Needed: the rear wall and foot of a 54 mm ball-shaped car accessory, 20,000 a year. Datum: ball centre, Z forward, Y up the face; the ball stands with Z raised 20 degrees.

- **Shell:** ends at z -8.2 with a 49.2 mm bore. Below, it has a half-elliptical notch, 24.7 mm wide, reaching z 3.4. The joint is never reopened.
- **Ground side:** flat, 24 mm below the centre. A steel disc of 20 x 0.6 and a magnet of 18 x 1 lie inside it, flush.
- **USB-C socket:** 8.94 x 3.16 mm, mouth at y 10.5, z -22.5. Plug grips measure up to 12 x 6.4 mm.
- **Push button:** 3.5 mm, at y -2, tip at z -26, travel 0.25 mm. A fall must not strike it.
- **Inner unit:** two bosses end at x ±10.5, y -2, z -21. Screws of 1.7 x 6 with 3.2 mm heads pull on them from outside, 100 N each in a fall.
- **Heat:** 60 °C air plus sun.

I mould the cover in PC-ABS and cement it in by a lip 2 mm high and 1 mm thick, with 0.05 mm for the cement. The screws press this joint shut.

The foot's recess lies half ahead of the seam. A tongue therefore carries the whole foot into the shell's notch, and no joint crosses the recess. One slide forms the recess, pulling 20 degrees off the foot's axis. Its wall flares by 25 degrees, which leaves 5 degrees of draft and leads the magnet in.

Everything else leaves along Z. A 13 x 7 mm pocket clears the plug's grip, and its 9.4 x 3.7 mm port surrounds the socket. Two 3.6 mm wells sink the screw heads. Their floors are 1.5 mm thick: 100 N / (π × 3.2 × 1.5) gives 7 MPa of shear.

The button stands 0.5 mm out of a dimple's floor, yet a flat surface meets the dimple's rim about 0.4 mm before it.

The part in build123d (millimetres):

```python
"""Back cover."""

from math import cos, radians, sin, sqrt, tan
from build123d import *

BALL_D = 54
WALL = 1.5
TILT = 20  # the face looks up at the driver
FOOT_DROP = 24  # centre to the flat underneath
DISC_D, DISC_T = 20, 0.6  # steel; wider than the magnet, whose pull comes from its rim
MAGNET_T = 1
GATE_ROOM = 0.6
RECESS_FLOOR, RECESS_DRAFT = 1.2, 25  # the recess leaves the mould at a slant, and leads the magnet in
BORE_D = 49.2  # the shell's bore, in which the cover's lip is cemented
COVER_LIP_T, COVER_LIP_H, CEMENT = 1, 2, 0.05
BACK_Z, BACK_T = -22.5, 1.5  # floors of the plug's pocket and of the screws' wells
PORT_Y = 10.5  # high on the back, so that the cable clears the dashboard
PORT = (9.4, 3.7)  # for a USB-C receptacle
PORT_POCKET = (13, 7, 2)  # clear of a USB-C plug's grip
ROW_Y = -2  # the button and the closing screws stand in one row
CLOSING_X, WELL_D = 10.5, 3.6
DIMPLE_D, DIMPLE_Z, DIMPLE_SLOPE = 6, -25.5, 60  # the button lies sunk, clear of a fall
BUTTON_HOLE = 4.2
PLAY = 0.1  # a side
DRAFT, SHUT_OFF = 1, 3  # degrees
LEAD_IN = 0.5
LAND_Z = 12
CLEAR_D = 2.1


def other_leg(hypotenuse, leg):
    return sqrt(hypotenuse**2 - leg**2)


def lean(height, angle=DRAFT):
    return height * tan(radians(angle))


BALL_R = BALL_D / 2
FOOT_R, BORE_R = other_leg(BALL_R, FOOT_DROP), BORE_D / 2
COVER_Z = -FOOT_DROP * sin(radians(TILT))  # the cover's seam lies behind the equator, level with the middle of the foot
NOTCH_Z = COVER_Z + FOOT_R * cos(radians(TILT))
RECESS_R, RECESS_DEPTH = DISC_D / 2 + PLAY, DISC_T + MAGNET_T
CLOSING_Z = BACK_Z + BACK_T
CLOSING_SCREWS = [(-CLOSING_X, ROW_Y), (CLOSING_X, ROW_Y)]
FOOT = Plane.XY.rotated((TILT - 90, 0, 0)).offset(-FOOT_DROP)
STANDING = (Align.CENTER, Align.CENTER, Align.MIN)
HANGING = (Align.CENTER, Align.CENTER, Align.MAX)


def foot_outline(less=0):
    """The foot's rim, drawn out along Y. The whole foot belongs to the cover, as a tongue that lies in a notch of the shell."""
    with BuildPart() as prism:
        with BuildSketch(Plane.XZ.offset(BALL_R / 2)):
            with Locations((0, COVER_Z)):
                Ellipse(FOOT_R - less, NOTCH_Z - COVER_Z - less)
        extrude(amount=2 * BALL_R)
    return prism.part


def cover_room():
    """The room inside the back cover. The wall follows the foot and all that is sunk into the back."""
    inner_r, lip_r, deep = BALL_R - WALL, BORE_R - CEMENT - COVER_LIP_T, BALL_R + CLOSING_Z
    with BuildPart() as room:
        with BuildSketch(Plane.XZ):
            with BuildLine():
                arc = RadiusArc((0, -inner_r), (lip_r, -other_leg(inner_r, lip_r)), -inner_r)
                Polyline(arc @ 1, (lip_r + lean(LAND_Z - COVER_Z), LAND_Z), (0, LAND_Z), arc @ 0)
            make_face()
        revolve(axis=Axis.Z)
        split(bisect_by=FOOT.offset(RECESS_DEPTH + RECESS_FLOOR), keep=Keep.TOP)
        with BuildSketch(Plane.XY.offset(CLOSING_Z)):
            with Locations((0, PORT_Y)):
                RectangleRounded(*(size + 2 * BACK_T for size in PORT_POCKET[:2]), PORT_POCKET[2] + BACK_T)
            with Locations(*CLOSING_SCREWS):
                Circle(WELL_D / 2 + BACK_T)
        extrude(amount=-deep, taper=-SHUT_OFF, mode=Mode.SUBTRACT)
        with Locations((0, ROW_Y, DIMPLE_Z + BACK_T)):
            Cone(DIMPLE_D / 2 + LEAD_IN + lean(deep, DIMPLE_SLOPE), DIMPLE_D / 2 + LEAD_IN, deep, align=HANGING, mode=Mode.SUBTRACT)
    return room.part


def foot_recess():
    """For the steel disc and the magnet."""
    with BuildPart() as recess:
        with Locations(FOOT.location):
            Cone(RECESS_R + lean(RECESS_DEPTH, RECESS_DRAFT), RECESS_R, RECESS_DEPTH, align=STANDING)
    return recess.part


# The back of the ball is a piece of its own, since no straight core leaves the shell's narrow front opening
lip_r, lip_z, deep = BORE_R - CEMENT, COVER_Z + COVER_LIP_H, BALL_R + BACK_Z
with BuildPart() as tongue:
    add(foot_outline(PLAY))
    split(bisect_by=FOOT.offset(RECESS_DEPTH + RECESS_FLOOR), keep=Keep.BOTTOM)
    split(bisect_by=Plane.XY.offset(COVER_Z), keep=Keep.TOP)
    split(bisect_by=Plane.XY.offset(NOTCH_Z - GATE_ROOM), keep=Keep.BOTTOM)
with BuildPart() as cover:
    with BuildSketch(Plane.XZ) as section:
        with BuildLine():
            arc = RadiusArc((0, -BALL_R), (other_leg(BALL_R, COVER_Z), COVER_Z), -BALL_R)
            Polyline(arc @ 1, (lip_r, COVER_Z), (lip_r - lean(COVER_LIP_H, DRAFT / 2), lip_z), (0, lip_z), arc @ 0)
        make_face()
        chamfer(section.vertices().group_by(Axis.Y)[-1].sort_by(Axis.X)[-1], 0.3)
    revolve(axis=Axis.Z)
    add(tongue.part)
    split(bisect_by=FOOT, keep=Keep.TOP)
    add([cover_room(), foot_recess()], mode=Mode.SUBTRACT)
    with BuildSketch(Plane.XY.offset(BACK_Z)):  # the plug's pocket and the screws' wells
        with Locations((0, PORT_Y)):
            RectangleRounded(*PORT_POCKET)
        with Locations(*CLOSING_SCREWS):
            Circle(WELL_D / 2)
    extrude(amount=-deep, taper=-SHUT_OFF, mode=Mode.SUBTRACT)
    with BuildSketch(Plane.XY.offset(BACK_Z)):
        with Locations((0, PORT_Y)):
            SlotOverall(*PORT)
        with Locations(*CLOSING_SCREWS):
            Circle(CLEAR_D / 2)
    extrude(amount=BACK_T, mode=Mode.SUBTRACT)
    with BuildSketch(Plane.XY.offset(CLOSING_Z - LEAD_IN)):  # leads the receptacle in
        with Locations((0, PORT_Y)):
            SlotOverall(*PORT)
    extrude(amount=LEAD_IN, taper=-45, mode=Mode.SUBTRACT)
    with Locations((0, ROW_Y, DIMPLE_Z)):
        Cone(DIMPLE_D / 2 + lean(deep, DIMPLE_SLOPE), DIMPLE_D / 2, deep, align=HANGING, mode=Mode.SUBTRACT)
        Cylinder(BUTTON_HOLE / 2, BACK_T, align=STANDING, mode=Mode.SUBTRACT)
    with Locations((0, ROW_Y, DIMPLE_Z + BACK_T)):  # leads the button in
        Cone(BUTTON_HOLE / 2, BUTTON_HOLE / 2 + LEAD_IN, LEAD_IN, align=HANGING, mode=Mode.SUBTRACT)

result = cover.part
```
